A motor's leads come out through a window in its flat side and turn to leave along the motor. This cover protects and seals that spot. Datum: midpoint between its two M3 threads, which are 35 mm apart across the motor; x points the way the leads leave.

- Window: x -15 to +5, 26 mm wide.
- Metal lead clamp: x 5.8 to 11.8, 41 mm wide, 16.5 mm high.
- Rubber seal round the leads: 4 mm thick, from x = 11.8, 42 mm wide, 20.4 mm high when free, top corners bevelled 5.8 mm. The cover must squeeze it by about 12%.
- Leads: 8 mm above the motor, 22.3 mm over all eight, already wired and plugged when the cover goes on.
- Live 24 V leads and a warm motor; IP54.
- 400 a year.

The cover is a hollow block, 36 x 46 mm and 20 mm high, with 2 mm walls. That leaves 18 mm inside, so the 20.4 mm seal is squeezed by 2.4 mm when the screws are tight. The top edges are bevelled to follow the seal.

The leads can't be threaded through a closed hole, so the mouth is a notch that is open at the foot, 25 mm wide and 13 mm high. The cover drops over the wired motor, and the seal behind the notch closes it. The rest of the foot is hard plastic on metal and would leak when dry, so it gets a bead of liquid sealant, round both screw holes too, before the cover goes on. IP54 depends on that bead.

The screws sit at the bottom of two square pockets, open to the outside and walled off from the inside. Their heads clamp the 2 mm foot directly, and no screw hole leads into the sealed room.

Every wall has draft and everything opens along one direction, so a plain two-part mould without slides does it, which suits 400 a year. Glass-filled PA6 of flame class V0 is stiff enough for the thin walls and safe beside live leads.

The part in build123d (millimetres):

```python
"""Lead outlet. Origin: the middle of its foot; x runs the way the leads leave, z away from the motor."""

from build123d import *

END_PLAY = 0.2  # between the rubber seal and the end wall
CLEARANCE = {3: 3.4, 4: 4.5, 5: 5.5, 6: 6.6}  # ISO 273 medium
OUTLET_L, OUTLET_W, OUTLET_H, OUTLET_BEVEL, OUTLET_WALL, OUTLET_DRAFT = 36, 46, 20, 7, 2, 1
OUTLET_SCREW_SPAN, OUTLET_POCKET, OUTLET_POCKET_R, OUTLET_TOWER_WALL = 35, 6.4, 1, 1.6
OUTLET_MOUTH_W, OUTLET_MOUTH_H = 25, 13
GROMMET_T = 4
GROMMET_BACK = OUTLET_L / 2 - OUTLET_WALL - GROMMET_T - END_PLAY
OUTLET_SCREWS = (-OUTLET_SCREW_SPAN / 2, OUTLET_SCREW_SPAN / 2)


def outlet_form(inset):
    """The outlet's drafted and bevelled block, made smaller by inset on its sides and top."""
    with BuildPart() as form:
        with BuildSketch():
            Rectangle(OUTLET_L - 2 * inset, OUTLET_W - 2 * inset)
        extrude(amount=OUTLET_H - inset, taper=OUTLET_DRAFT)
        chamfer(form.edges().group_by(Axis.Z)[-1].filter_by(Axis.X), OUTLET_BEVEL - 0.6 * inset)
    return form.part


with BuildPart() as room:
    add(outlet_form(OUTLET_WALL))
    with BuildSketch():  # screw towers
        with Locations(*[(0, y) for y in OUTLET_SCREWS]):
            RectangleRounded(OUTLET_POCKET + 2 * OUTLET_TOWER_WALL, OUTLET_POCKET + 2 * OUTLET_TOWER_WALL, OUTLET_POCKET_R + OUTLET_TOWER_WALL)
    extrude(amount=OUTLET_H, taper=-OUTLET_DRAFT / 2, mode=Mode.SUBTRACT)
    with BuildSketch(Plane.YZ.offset(GROMMET_BACK)):  # the mouth is open at the foot, so the wired motor takes it from above
        Trapezoid(OUTLET_MOUTH_W, OUTLET_MOUTH_H, 90 - 3 * OUTLET_DRAFT, align=(Align.CENTER, Align.MIN))
    extrude(amount=OUTLET_L / 2 - GROMMET_BACK)
with BuildPart() as outlet:
    add(outlet_form(0))
    add(room.part, mode=Mode.SUBTRACT)
    with BuildSketch(Plane.XY.offset(OUTLET_WALL)):
        with Locations(*[(0, y) for y in OUTLET_SCREWS]):
            RectangleRounded(OUTLET_POCKET, OUTLET_POCKET, OUTLET_POCKET_R)
    extrude(amount=OUTLET_H, taper=-OUTLET_DRAFT / 2, mode=Mode.SUBTRACT)
    with Locations(*[(0, y) for y in OUTLET_SCREWS]):
        Hole(CLEARANCE[3] / 2)

result = outlet.part
```
